Two deck plates, together 533 x 258.6 mm, close a robot's hull to IP65, and this part seals them on a rim made of an 8 mm wall at each end, a 20 mm beam centred 265 mm from the rear edge, and side ledges from 122 to 129.5 mm off the centreline. M3 screws pass 126.3 mm to each side at 16, 101, 196, 249, 281, 371, 461 and 521 mm from the rear edge, and 60 mm to each side at 3, 262, 268 and 530 mm; round each one the plate has a metal pad, 5.4 mm wide and running out to its edge, which stops it 1 mm above the rim. The rear plate is opened often, and 100 sets are needed a year.

The metal pads fix the gap at 1 mm, so the seal must be soft and thicker than that. Closed-cell foam of 1.5 mm is squeezed by a third, whatever the screws are tightened to. A laser cuts it from sheet, so it needs no die.

One piece covers both plates: a frame with a 22 mm bar under the seam, so there is no joint where the plates meet. Slots 5.6 mm wide let the pads through. They open to the outside edge, so the foam runs unbroken on the inner side of every screw, and water in a screw hole stays outside the seal. On the bar, two closed slots each take a pad of both plates.

The weak place is beside the pads on the side ledges. There the foam is 2.5 mm wide, and only 1.5 mm of it lies on metal, so this line has to be proved in the dust and water jet tests of IP65.

The model, in build123d:

```python
"""Deck gasket: x runs forward, with the rear edge at x = -221; y = 0 is the centreline, and the underside is z = 0."""

from build123d import *

HULL_Y = 122
PLATE_T = 10
UPSTAND_T = 2.5
HULL_REAR, HULL_FRONT, WALL_T = -221, 312, 8
DECK_SEAM = 44
BEAM_W = 20
GASKET_T = 1.5
PAD_D = 5.4
WALL_SCREWS_Y = (-60, 60)
DECK_SCREWS_X, DECK_EDGE = (-205, -120, -25, 28, 60, 150, 240, 300), 3
PLATE_OUT = HULL_Y + PLATE_T
DECK_HALF = PLATE_OUT - UPSTAND_T - 0.2
CUT = Mode.SUBTRACT


def patch(x0, x1, y0, y1, r=0, mode=Mode.ADD):
    with Locations(((x0 + x1) / 2, (y0 + y1) / 2)):
        RectangleRounded(abs(x1 - x0), abs(y1 - y0), r, mode=mode) if r else Rectangle(abs(x1 - x0), abs(y1 - y0), mode=mode)


def without_pads(d):
    """Takes the pad round each deck screw out of a sketch; they run out to the edge, so that the gasket passes inside them."""
    with Locations(*[(x, s * DECK_HALF) for x in DECK_SCREWS_X for s in (-1, 1)]):
        SlotCenterToCenter(2 * DECK_EDGE, d, 90, mode=CUT)
    with Locations(*[(x, y) for x in (HULL_REAR, DECK_SEAM, HULL_FRONT) for y in WALL_SCREWS_Y]):
        SlotCenterToCenter(2 * DECK_EDGE, d, mode=CUT)


with BuildPart() as gasket:
    with BuildSketch():
        patch(HULL_REAR, HULL_FRONT, -DECK_HALF, DECK_HALF, 2)
        for rear, front in ((HULL_REAR + WALL_T, DECK_SEAM - BEAM_W / 2), (DECK_SEAM + BEAM_W / 2, HULL_FRONT - WALL_T)):
            patch(rear + 1, front - 1, 1 - HULL_Y, HULL_Y - 1, 1, CUT)
        without_pads(PAD_D + 0.2)
    extrude(amount=GASKET_T)

result = gasket.part
```
